A rod lock has an opening through which a fitter can free it with a screwdriver. It needs a lid that keeps out dust and chips, and comes off with a common key.

- The opening is 8.6 mm along the rod and 15 across it. It lies in the top of a boss that is 19 mm wide across the rod and 7 high.
- Two M3 threads, 5.5 deep, are in the flat face at the boss's foot, 17 mm to each side of the opening's centre.
- An air fitting screws into the same boss, 11.2 mm along from the opening's centre. Stay at least 6 mm from its axis.
- The whole lock may be at most 45 mm high on this side; the boss's top is at 39.
- No load but handling. Oil mist, -10 to 60 °C.

1,200 a year.

The lid has to bridge the boss and reach the two threads at its foot, which makes it a hat-shaped strip. I laser cut it from 0.5 mm 304 stainless and bend it on the brake. It needs no coating, and there is no press tool to pay for at this volume.

The strip is 9.5 mm wide. That laps the opening by 0.45 mm on each long side and stays 6.4 mm from the fitting's axis. Inside, the hat is 19.6 mm across and 7 high, so it drops over the boss with 0.3 mm a side and lies on its top.

The feet end 20.5 mm from the middle, with rounded corners. Holes of 3.6 mm for the M3 screws take up the scatter of four bends. The top adds only 0.5 mm to the lock's height.

The part in CadQuery (millimetres):

```python
"""Dust cover. A hat of strip along x that stands on z = 0."""

import math
import cadquery as cq

BOSS_W = 19
BOSS_H = 7
STRIP_T = 0.5
STRIP_W = 9.5
STRIP_L = 41
STRIP_R = 0.5
STRIP_PLAY = 0.3
STRIP_SCREW_Z = 17
STRIP_HOLE = 3.6

inner = BOSS_W / 2 + STRIP_PLAY
outer, top = inner + STRIP_T, BOSS_H + STRIP_T
half = [(inner, BOSS_H), (inner, 0), (STRIP_L / 2, 0), (STRIP_L / 2, STRIP_T), (outer, STRIP_T), (outer, top)]
hat = cq.Sketch().polygon([*half, *[(-x, z) for x, z in half[::-1]], half[0]])
for corners, radius in (((half[0], half[4]), STRIP_R), ((half[1], half[5]), STRIP_R + STRIP_T)):
    hat = (
        hat.vertices()
        .filter(lambda v: any(math.dist((abs(v.X), v.Y), c) < 0.01 for c in corners))
        .fillet(radius)
        .reset()
    )

cover = (
    cq.Workplane("XZ")
    .placeSketch(hat)
    .extrude(STRIP_W / 2, both=True)
    .edges("|Z and (>X or <X)")
    .fillet(STRIP_R)
    .copyWorkplane(cq.Workplane("XY", origin=(0, 0, STRIP_T)))
    .rarray(2 * STRIP_SCREW_Z, 1, 2, 1)
    .hole(STRIP_HOLE)
)

result = cover
```
